The drawbar joins the tool gripper to its springs inside a 24,000 rpm shaft. Stations are from the spindle's mouth, with no tool in:

- **Ejector, carrying the gripper:** M10 × 1 thread, 14 mm deep, open at its rear face at 140.5 mm.
- **Sleeve, 141 to 153 mm:** fixed in the shaft. Its hole is 12.2 mm with flats 10.5 mm apart, and must keep the bar from turning. It goes on from the front.
- **Disc springs, 153 to 340 mm:** bore 12.2 mm, with a 12.13 mm guide bush midway. They go on from the rear and slide on the bar.
- **Spring nut:** from 340 mm; 12.5 mm bore, then M12 × 1.25 from 347 to 374 mm.
- **Target nut:** the same thread to 385 mm, where a pusher strikes it.

The bar moves 8 mm forward. It pulls 3.2 kN, and pushes up to 4.1 kN on a stuck holder. Cleaning air, metered by a 1.5 mm orifice, passes through it. 1,500 a year.

Discs and bush rub along this bar at every tool change. It is bright 42CrMo4 bar with turned ends, and the shank is hardened and ground to 12.1 mm. That leaves the bush 0.03 mm of play.

- **Front end:** M10 × 1, which passes between the sleeve's flats. A shoulder seats on the ejector, so a push doesn't go through the thread. The 8.5 mm neck behind the thread is the weakest section: 3,200 N / 50 mm² = 64 MPa, plus tightening.
- **Flats:** 10.4 mm across and 23 mm long. The sleeve needs 12 mm and the stroke 8 mm, which leaves 3 mm spare.
- **Rear end:** M12 × 1.25, just under the shank's size, so discs and bush slide over it. The shank reaches 2 mm into the spring nut, so no disc rubs on the thread.
- **Length:** 255.5 mm. The bar ends 1 mm inside the target nut, so the pusher strikes the nut.
- **Air:** a 3 mm bore, gun-drilled. It has four times the orifice's area, so the orifice does the metering.

The model, in OpenSCAD:

```openscad
// Drawbar. z runs rearward from its front end, which lies 128.5 mm behind the spindle's mouth.
// Names that end in _AT are stations from the mouth.

$fn = 96;

REAR_AT = 316;
REAR_W = 14;
COLLAR_AT = REAR_AT + 2 * REAR_W;
COLLAR_L = 21;
RELIEF_W = 3;
HOLDER_L = 47.8;
STUD_END = 24;
DRAW_STROKE = 8;  // the stroke counts from the empty spindle
KNOCK_OUT = 0.5;
SLIDE_PLAY = 0.1;
SLEEVE_AT = 141;
SLEEVE_L = 12;
DRAWBAR_D = 12.1;
DRAWBAR_BORE = 3;
DRAWBAR_FLATS = 10.5;
FLATS_L = 23;
STUB_L = 12;
EJECTOR_AT = HOLDER_L + STUD_END + DRAW_STROKE - KNOCK_OUT;
EJECTOR_L = SLEEVE_AT - 0.5 - EJECTOR_AT;
DRAWBAR_AT = EJECTOR_AT + EJECTOR_L - STUB_L;
STACK_ROOM = 187;
STACK_AT = SLEEVE_AT + SLEEVE_L;
SPRING_NUT_AT = STACK_AT + STACK_ROOM;
DRAW_ROOM = DRAW_STROKE + 1;
TARGET_AT = COLLAR_AT + COLLAR_L + DRAW_ROOM;
TARGET_L = 11;
DRAWBAR_L = TARGET_AT + TARGET_L - 1 - DRAWBAR_AT;
DRAWBAR_FRONT_D = 10;
DRAWBAR_FRONT_END = STUB_L - 2;
DRAWBAR_REAR_D = 12;
DRAWBAR_REAR_START = SPRING_NUT_AT + 5 - DRAWBAR_AT;
BEVEL = 0.8;
eps = 0.01;


module flats(across, z0, z1) {
    for (side = [-1, 1])
        translate([-across, side * across - across / 2, z0])
            cube([2 * across, across, z1 - z0]);
}


module bar() {
    front_r = DRAWBAR_FRONT_D / 2;
    front_relief_r = (DRAWBAR_FRONT_D - 1.5) / 2;
    rear_r = DRAWBAR_REAR_D / 2;
    rear_relief_r = (DRAWBAR_REAR_D - 1.8) / 2;

    rotate_extrude()
        polygon([
            [DRAWBAR_BORE / 2, 0],
            [front_r - BEVEL, 0],
            [front_r, BEVEL],
            [front_r, DRAWBAR_FRONT_END],
            [front_relief_r, DRAWBAR_FRONT_END],
            [front_relief_r, STUB_L],
            [DRAWBAR_D / 2, STUB_L],
            [DRAWBAR_D / 2, DRAWBAR_REAR_START - RELIEF_W],
            [rear_relief_r, DRAWBAR_REAR_START - RELIEF_W],
            [rear_relief_r, DRAWBAR_REAR_START],
            [rear_r, DRAWBAR_REAR_START],
            [rear_r, DRAWBAR_L - BEVEL],
            [rear_r - BEVEL, DRAWBAR_L],
            [DRAWBAR_BORE / 2, DRAWBAR_L],
        ]);
}


difference() {
    bar();
    flats(DRAWBAR_FLATS - SLIDE_PLAY, STUB_L - eps, STUB_L + FLATS_L);
}
```
